This is a trim plate for the front of a toy robot's shoulder, one on each side, so 200,000 a year. Its seat on the ABS shoulder shell is flat and upright, starts level with the shoulder axis, and is 11.8 mm wide there, 16.4 mm at 8.7 mm up and closed by a shallow rounded peak at 9.9 mm; the shell's face leans, so toward the top the seat is sunk up to 1.7 mm, between edges that stand 0.12 mm outside this outline, and a 2.46 mm hole goes through its wall, about 1.95 mm thick there, on the centre line, 2.6 mm above the axis. The plate must look like a bolted panel and stay on when a child pulls at it with up to 90 N.

I follow the seat's outline and make the plate 1.6 mm thick, which brings its face about level with the shell near the top. It is moulded in ABS, the same plastic as the shell, so solvent cement can weld the two. The glued face is about 130 mm², and 90 N puts only 0.7 MPa on it.

One 2.4 mm peg, 1.6 mm long, locates the plate and ends about 0.35 mm short of the inner face of the shell's wall. A second peg isn't needed, because the sunk edges set the angle. The sides have 3° of draft.

Three round studs, 3 mm across and 0.8 mm proud, each with a small dish, stand for the bolts. The plate is symmetrical, so one mould serves both shoulders.

The model, in build123d:

```python
"""Pod plate."""

from math import cos, radians, sin, tan
from build123d import *

SHOULDER_Z = 176
DRAFT = 0.6
PEG_D = 2.4


def rcos(angle):
    return cos(radians(angle))


def rsin(angle):
    return sin(radians(angle))


def polar(r, angle, about=(0, 0)):
    return about[0] + r * rcos(angle), about[1] + r * rsin(angle)


def spot(axis, at, level):
    """The point at that level along the axis; at is (y, z), (x, z) or (x, y)."""
    u, v = at[:2]
    return Vector(*{"X": (level, u, v), "Y": (u, level, v), "Z": (u, v, level)}[axis])


def both(points):
    """A symmetric outline from its +u half."""
    return [*points, *((-p[0], *p[1:]) for p in reversed(points) if p[0])]


def inset_points(points, inset):
    pairs = list(zip(points, [*points[1:], points[0]]))
    turn = 1 if sum(p[0] * q[1] - q[0] * p[1] for p, q in pairs) > 0 else -1
    ways = [Vector(q[0] - p[0], q[1] - p[1]).normalized() for p, q in pairs]
    moved = []
    for k, p in enumerate(points):
        a, b = ways[k - 1], ways[k]
        shift = Vector(-a.Y - b.Y, a.X + b.X) * (turn * inset / (1 + a.dot(b)))
        convex = 1 if a.cross(b).Z * turn > 0 else -1
        moved.append((p[0] + shift.X, p[1] + shift.Y, max(p[2] - convex * inset, 0.3) if len(p) > 2 and p[2] else 0))
    return moved


def contour(axis, points, level, inset=0):
    """The edges of an outline of corners (u, v) or (u, v, radius)."""
    points = inset_points(points, inset)
    corners, stops = [spot(axis, p, level) for p in points], []
    for k, c in enumerate(corners):
        a, b, r = (corners[k - 1] - c).normalized(), (corners[(k + 1) % len(corners)] - c).normalized(), points[k][2]
        half = radians(a.get_angle(b)) / 2
        stops.append([c + a * (r / tan(half)), c + (a + b).normalized() * (r / sin(half) - r), c + b * (r / tan(half))] if r else [c])
    edges = []
    for here, there in zip(stops, [*stops[1:], stops[0]]):
        if len(here) == 3:
            edges.append(Edge.make_three_point_arc(*here))
        if (here[-1] - there[0]).length > 1e-5:
            edges.append(Edge.make_line(here[-1], there[0]))
    return edges


def ruled(contours):
    """The solid through a row of contours, with flat faces wherever they can be flat."""
    faces = [Face(Wire(contours[0])), Face(Wire(contours[-1]))]
    for low, high in zip(contours, contours[1:]):
        for e, f in zip(low, high):
            a, b, c, d = e @ 0, e @ 1, f @ 1, f @ 0
            flat = e.geom_type == f.geom_type == GeomType.LINE and abs((b - a).cross(d - a).normalized().dot(c - a)) < 1e-8
            faces.append(Face(Wire.make_polygon([a, b, c, d])) if flat else Face.make_surface_from_curves(e, f))
    return Solid(Shell(faces))


def stack(axis, points, steps):
    """An outline carried through steps of (level, inset)."""
    return ruled([contour(axis, points, level, inset) for level, inset in steps])


def pad(axis, points, start, end, draft=DRAFT, inset=0):
    """An outline extruded from start to end; it narrows by the draft, or widens if that is negative."""
    if not draft:
        return Solid.extrude(Face(Wire(contour(axis, points, start, inset))), spot(axis, (0, 0), end - start))
    return stack(axis, points, [(start, inset), (end, inset + abs(end - start) * tan(radians(draft)))])


def lathe(axis, at, profile, close=True):
    """A profile of (radius, level) or (radius, level, corner radius), revolved."""
    blunt = [(0.4, p[1]) if not p[0] and p[1] != q[1] else p for p, q in zip(profile, [*profile[1:], profile[-2]])]  # a cone ends in a small flat
    points = [(0, profile[0][1]), *blunt, (0, profile[-1][1])] if close else profile
    points = [p for k, p in enumerate(points) if not k or p[:2] != points[k - 1][:2]]
    solid = Solid.revolve(Face(Wire(contour("Y", points, 0))), 360, Axis.Z)
    return Plane(spot(axis, at, 0), x_dir=spot(axis, polar(1, 37), 0), z_dir=spot(axis, (0, 0), 1)).location * solid


def peg(axis, at, d, start, end, lead=0.3, draft=0):
    """A pin with a lead-in chamfer at its end."""
    r = d / 2 - (abs(end - start) - lead) * tan(radians(draft))
    return lathe(axis, at, [(d / 2, start), (r, end - lead * (1 if end > start else -1)), (r - lead, end)])


def lowered(part, z):
    """The part with its origin on the axis at that height."""
    with BuildPart() as piece:
        with Locations((0, 0, -z)):
            add(part)
    return piece.part


POD_PLATE = both([(5.9, 176), (8.2, 184.7), (0, 186.6, 25)])
POD_PLATE_Y = -16.2
POD_PLATE_STUDS = [(3.8, 182.4), (-3.8, 182.4), (0, 178.3)]
POD_PLATE_PEGS = [(0, 178.6)]

face = POD_PLATE_Y - 1.6
with BuildPart() as plate:
    add(pad("Y", POD_PLATE, POD_PLATE_Y, face, 3))
    add([lathe("Y", p, [(1.7, face + 0.3), (1.5, face - 0.8), (0.9, face - 0.8), (0.7, face - 0.3)]) for p in POD_PLATE_STUDS])
    add([peg("Y", p, PEG_D, POD_PLATE_Y - 0.5, POD_PLATE_Y + 1.6) for p in POD_PLATE_PEGS])

result = lowered(plate.part, SHOULDER_Z)
```
